On a painting robot's turret, a sloping opening of 230 x 134 mm gives access to the motor that turns the arm, and this cover closes it. With the opening's centre as datum and x running up the slope, M4 threads lie at x = ±39 and ±117, y = ±72 mm; the motor's round end, tilted 20.5° to the seat, rises 10.8 mm above it near x = -23. A 1 mm gasket, squeezed to 0.8, lies between. Paint mist must stay out and purge air, under 10 mbar, must stay in; people lean on it and wipe it down. Make 300 a year.

The motor's end decides the shape: a flat plate would hit it, so the cover has to be a shallow box. At 300 a year I sand cast it in A356 and machine only the joint face, its edge and the screw seats.

The crown stands 22 mm high with a 4 mm wall, so 18 mm is free inside. With 0.8 mm of gasket, the motor keeps 8 mm of air. The walls have 1.5° of draft, and a 9 mm radius round the crown sheds paint and wipes clean.

A 6 mm flange, 252 x 154 mm, runs all round. The eight screws sit along its long sides in 8 mm spot faces, which give the heads a flat bearing on a cast surface and leave 5 mm under them. They are 78 mm apart. Purge air lifts with only 1,000 Pa × 0.23 × 0.134 = 31 N, so the screws serve the gasket.

Milling the joint face alone would leave a sharp edge all round the flange, where hands wipe the lid and lift it off. A 0.5 mm chamfer breaks that edge.

The model, in CadQuery:

```python
"""Turret lid."""

import math
import cadquery as cq

DRAFT = 1.5                      # of sand castings: degrees
EDGE_BREAK = 0.5                 # chamfer on cut edges that a hand meets
STOCK = 3
CLEAR = {4: 4.5}
HEAD = {4: (7, 3)}               # ISO 4762: across, key
SLOPE = math.tan(math.radians(DRAFT))


def block(length, width, r, levels):
    """A body with rounded corners through levels (z, inset)."""
    sections = [
        cq.Sketch()
        .rect(length - 2 * inset, width - 2 * inset)
        .vertices()
        .fillet(r - inset)
        .moved(cq.Location(cq.Vector(0, 0, z)))
        for z, inset in levels
    ]
    return cq.Workplane("XY").placeSketch(*sections).loft(ruled=True)


SIDE_NEAR = -52
SIDE_FAR = 102
LID_L = 252
LID_W = SIDE_FAR - SIDE_NEAR
LID_H = 22
FLANGE = 6
WALL = 4
EDGE = 9
SCREW = 4

# milling the joint face leaves it sharp
break_h = EDGE_BREAK / (1 + SLOPE)
flange = block(
    LID_L, LID_W, 8,
    [(0, EDGE_BREAK), (break_h, break_h * SLOPE), (FLANGE, FLANGE * SLOPE)],
)

crown_l, crown_w, crown_r = LID_L - 8, LID_W - 20, 14
crown = (
    block(crown_l, crown_w, crown_r, [(1, 0), (LID_H, (LID_H - 1) * SLOPE)])
    .faces(">Z").edges().fillet(EDGE)
)

hollow_z0, hollow_z1 = -STOCK - 1, LID_H - WALL
inset = WALL - 0.2
hollow = (
    block(
        crown_l, crown_w, crown_r,
        [(hollow_z0, inset), (hollow_z1, inset + (hollow_z1 - hollow_z0) * SLOPE)],
    )
    .faces(">Z").edges().fillet(EDGE - WALL)
)

result = (
    flange.union(crown)
    .cut(hollow)
    .copyWorkplane(cq.Workplane("XY", origin=(0, 0, FLANGE)))
    .rarray(78, LID_W - 10, 4, 2)
    .cboreHole(CLEAR[SCREW], HEAD[SCREW][0] + 1, 1)
)
```
